Two wheels of a towed rake stand on stub axles at the ends of this part, which lies across the rear of the axle frame.

- Datum: the frame's centre plane. The wheels' centre planes are 330 mm to each side, and their hubs are 76 mm long.
- Each stub axle has a collar that takes 12 mm between the hub and this part's end. A spigot on it is turned to suit.
- A 44.45 mm square tube meets the front face in the middle. Two 38.1 mm square arms meet it at an angle, between 186 and 236 mm from the centre plane.
- A bump can put 1,200 N on one wheel.
- Welding closes both ends. It is used in rain and mud.
- 3,000 a year.

The hubs and collars leave 660 − 76 − 24 = 560 mm, so that is the length. I use the arms' own section, 38.1 mm square tube with a 3 mm wall in S235, so their faces line up for welding and one stock size covers both.

A bump of 1,200 N acts 94 mm outside the arm's joint and bends the tube there with 113 N·m, about 27 MPa. If the arms gave no help at all, the middle would see 396 N·m, or about 110 MPa across the drain hole, still well inside mild steel's 235.

The ends are sawn square, and the 32.1 mm opening takes the axles' spigots. One 8 mm hole in the middle of the underside lets hot air out during welding and water out afterwards.

CAD program (CadQuery, mm):

```python
"""Cross tube."""

import cadquery as cq

WALL, TUBE_R = 3, 5  # wall of all square tubes
DRAIN = 8
ARM = 38.1
CROSS_L = 560


def square_tube(size, start, end):
    """A length of square tube along x."""
    plane = cq.Workplane("YZ", origin=(start, 0, 0))
    outer = plane.rect(size, size).extrude(end - start).edges("|X").fillet(TUBE_R)
    bore = (
        plane.rect(size - 2 * WALL, size - 2 * WALL)
        .extrude(end - start)
        .edges("|X")
        .fillet(TUBE_R - WALL)
    )
    return outer.cut(bore)


drain = cq.Workplane("XY", origin=(0, 0, -ARM / 2)).circle(DRAIN / 2).extrude(2 * WALL, both=True)
tube = square_tube(ARM, -CROSS_L / 2, CROSS_L / 2).cut(drain)

result = tube
```
